Six folding arms on a drone each turn on a pin, so 1200 pins are needed a year. Measure along the pin from the middle of the arm's tongue. The tongue's two 6 mm bushes fill -12 to -2 and 2 to 12. One cheek of the body, from -23 to -15, has an 8 mm bore; the other, from 13 to 23, a 6 mm bore. The pin must press on a plate whose outer face is at -14.5, with 1300 N from disc springs of 5.2 mm bore outside the other cheek. The springs take 1.9 mm and an M5 lock nut 6.2 mm. In flight the tongue pulls sideways with 1.9 kN. Rain reaches the joint, and nothing may stand out beyond -23.

Bending decides the steel. Half of 1.9 kN acts about 12 mm from the middle of a cheek, giving 11 N m; on a 5.97 mm pin that is about 540 MPa. Soft stainless would yield. Grade 420 hardened to 48 HRC has ample strength and, passivated, resists rain.

The pin is turned, hardened and then ground to 5.97 mm, a running fit in the bushes. A 7.97 mm head slides in the larger bore, and its shoulder at -14.5 presses the plate, so the spring force reaches the joint instead of stopping at the cheek. The head ends flush at -23.

An M5 end starts at 21.5, inside the cheek, and runs to 33. That leaves 1.9 mm beyond the nut. A 1 mm slot across the head lets a screwdriver hold the pin while the nut is set.

The model, in CadQuery:

```python
"""Hinge pin. z = 0 lies in the middle of the tongue."""

import cadquery as cq

root_w = 46
pin_d = 6
tongue_w = 24
lining_t = 1
pressure_t = 1.5
lining_face = tongue_w / 2 + lining_t
pin_shoulder = lining_face + pressure_t
pin_head, pin_thread, pin_end, pin_play, pin_slot = 8, 5, 33, 0.03, (1, 1.5)
lead_in = 0.5


def spun(points):
    """Revolves a half section of (radius, z) about z."""
    return cq.Workplane("XZ").polyline(points).close().revolve(360, (0, 0), (0, 1))


pin_r, head_r, thread_r, pin_neck = (pin_d - pin_play) / 2, (pin_head - pin_play) / 2, pin_thread / 2, root_w / 2 - 1.5
pin_profile = [(thread_r - lead_in, pin_end), (thread_r, pin_end - lead_in), (thread_r, pin_neck + lead_in), (pin_r, pin_neck), (pin_r, -pin_shoulder),
               (head_r, -pin_shoulder), (head_r, -root_w / 2)]

slot = (
    cq.Workplane("XY", origin=(0, 0, -root_w / 2))
    .box(pin_head, *pin_slot, centered=(True, True, False))
)
pin = spun([(0, pin_end), *pin_profile, (0, -root_w / 2)]).cut(slot)

result = pin
```
